What closes the top of the robot's body is also one layer of the joint at its waist. The deck rests on the frame's top plate, with a plastic spacer and the chest's floor above, and four M6 screws go through everything. They stand on a rectangle 160 mm wide and 114 mm deep about the centre.

The body's walls surround it: 202 x 278 mm inside, with each corner cut off by 14 mm along the front or back and 7 mm along the side. A cable bundle with its plugs comes up 80 mm behind the centre and needs a 44 mm way.

A circuit board, 110 mm wide and 140 deep, stands above the deck, centred 30 mm ahead of the middle. It has M3 screws on a 100 x 130 mm rectangle and two more halfway along the long sides. A visitor's pull on the arm loads two of the M6 screws by about 80 N each. One a year.

Everything here lies in one plane, so the deck is a flat laser blank of 2 mm DC01, welded to the body's walls all round. Its outline is 0.07 mm smaller than the walls on every side, to leave room for the seam.

The waist screws clamp it between the plate below and the spacer above. It is squeezed rather than bent, and 80 N a screw means little to it. The four holes are 6.6 mm, normal clearance for M6.

For the board there are six 4.2 mm holes that take pressed-in M3 standoffs. The board can then be screwed down from above, with nobody holding a nut under the deck. A 76 x 110 mm window lies under the board, with 8 mm corner radii. It stays about 10 mm clear of the standoffs' holes. The cable way is a plain 44 mm hole.

The part in FreeCAD (millimetres):

```python
"""Body deck."""

import FreeCAD as App
import Part
from FreeCAD import Vector

SEAM = 0.07  # how far an edge stands back from a weld seam
LIGHT = 2
CLEAR = {3: 3.4, 4: 4.5, 5: 5.5, 6: 6.6}  # ISO 273 medium
CLINCH = {3: (4.2, 6.3, 1.5), 4: (5.4, 7.9, 2), 6: (8.7, 11, 4)}  # hole, body, height
SIDES = (1, -1)  # left, right
CORNER_SLOPE = 0.5
BODY_RINGS = [(177, 269, 53, 434), (101, 139, 14, 983)]
WAIST_BOLTS = (160, 114)
WAIST_WAY, WAIST_WAY_Y = 44, 80  # for the cables
DECK_WINDOW = (76, 110)
CONTROL_Y = -30
CONTROL_SCREWS = (130, 100)


def grid(wide, high):
    return [Vector(a * wide / 2, b * high / 2, 0) for a in SIDES for b in SIDES]


def ring(wide, deep, corner, z):
    """The eight corners of a plan, anticlockwise from the right end of the front."""
    half = [(corner - wide, -deep), (wide - corner, -deep), (wide, corner * CORNER_SLOPE - deep), (wide, deep - corner * CORNER_SLOPE)]
    return [Vector(s * x, s * y, z) for s in SIDES for x, y in half]


CONTROL_SEAT = App.Placement(Vector(0, CONTROL_Y, 0), App.Rotation(Vector(0, 0, 1), -90))
CONTROL_HOLES = grid(*CONTROL_SCREWS) + [Vector(0, s * CONTROL_SCREWS[1] / 2, 0) for s in SIDES]


def holes(places, d, t):
    """Cutters for round holes through a sheet of thickness t at these places."""
    return [Part.makeCylinder(d / 2, 3 * t, p - Vector(0, 0, t)) for p in places]


def block(wide, deep, z0, z1, radius, y=0):
    """An upright box with rounded corners."""
    box = Part.makeBox(wide, deep, z1 - z0, Vector(-wide / 2, y - deep / 2, z0))
    upright = [e for e in box.Edges if e.BoundBox.ZLength > (z1 - z0) / 2]
    return box.makeFillet(radius, upright)


def waist_sheet(outline, t, bolt, window, way=WAIST_WAY):
    """One layer of the waist joint, with its four bolt holes, a window at the control board and the cable way."""
    sheet = outline.extrude(Vector(0, 0, t))
    cutters = holes(grid(*WAIST_BOLTS), bolt, t)
    cutters += holes([Vector(0, WAIST_WAY_Y, 0)], way, t)
    cutters.append(block(*window, -t, 2 * t, 8, CONTROL_Y))
    return sheet.cut(cutters)


wide, deep, corner, _ = BODY_RINGS[1]
corners = ring(wide - SEAM, deep - SEAM, corner, 0)
outline = Part.Face(Part.makePolygon(corners + corners[:1]))
deck = waist_sheet(outline, LIGHT, CLEAR[6], DECK_WINDOW)
deck = deck.cut(holes([CONTROL_SEAT.multVec(p) for p in CONTROL_HOLES], CLINCH[3][0], LIGHT))

result = deck
Part.show(result)
```
